What is spilt on a dished patient table runs to its low foot end and drips down about 25 mm in front of an upright plastic end panel; this part catches it and feeds a silicone hose of 10 mm bore, which hangs 25 mm to one side of the middle. The table's underside is 856 mm above the floor, a steel rib stands 45 mm from the panel, and side beams stand 190 mm either side of the middle. Up to half a litre may come at once, possibly contaminated, so the part must wipe clean; 30 are needed a year, and it comes off with the panel.

Thirty a year, with a sloping floor and a hose spout in one piece, suits sintered PA12: no tool, and no joint that could leak. Powder-sintered nylon is porous, so it is filled and sealed with two-pack paint.

The trough is 38 mm wide and 330 mm long, bonded to the panel by its long side. That leaves 7 mm to the rib. Its top is at 853 mm, just under the table, and the drip line falls well inside the 33 mm opening.

The floor drops 12 mm from each end to the drain, a slope of about 4° on the longer side. The trough holds about 0.61 l, so it takes half a litre at once before any has drained, and that stands 10 mm below its top. A trough 40 mm shallower would hold only 0.18 l: the spout's 7 mm bore passes only about 0.03 l/s, the other 0.32 l would need some 11 s, and what came faster would run over inside the panel, where the mains inlet is. At this depth the spout ends 768 mm above the ground, so the panel's designer is asked to lower the middle of the hose's slot by 40 mm, from 750 to 710 mm, and the hose is cut 40 mm shorter. The spout is 10.4 mm outside, so a 10 mm hose grips it, and 20 mm long. Walls are 2.5 mm, and the spout's is 1.7 mm.

CAD program (CadQuery, mm):

```python
"""Gutter. Bonded to the foot panel under the low end of the dish, it takes what is spilt there to the drain hose.
z is the height above the floor, y = 0 the table's middle, and the panel's inner face lies at x = 1300."""

import cadquery as cq

FOOT_X = 1300
GUTTER, GUTTER_Z, GUTTER_WALL = (38, 330), (788, 800, 853), 2.5  # its floor at the drain and at its ends, and its top; so deep, it takes half a litre at once
DRAIN_Y = 25
HOSE = (10, 14)
SPOUT_L = 20

GUTTER_X = FOOT_X - GUTTER[0] / 2

(wide, long), (low, ends, top) = GUTTER, GUTTER_Z


def trough(wall):
    half = long / 2 - wall
    return (
        cq.Workplane("YZ", origin=(GUTTER_X, 0, 0))
        .polyline([
            (-half, top),
            (-half, ends + wall),
            (DRAIN_Y - HOSE[1], low + wall),
            (DRAIN_Y + HOSE[1], low + wall),
            (half, ends + wall),
            (half, top),
        ])
        .close()
        .extrude(wide / 2 - wall, both=True)
    )


spout = cq.Workplane("XY", origin=(GUTTER_X, DRAIN_Y, low)).circle(HOSE[0] / 2 + 0.2).extrude(-SPOUT_L)
bore = (
    cq.Workplane("XY", origin=(GUTTER_X, DRAIN_Y, low - SPOUT_L))
    .circle((HOSE[0] - 3) / 2)
    .extrude(SPOUT_L + 2 * GUTTER_WALL)
)

result = trough(0).cut(trough(GUTTER_WALL)).union(spout).cut(bore)
```
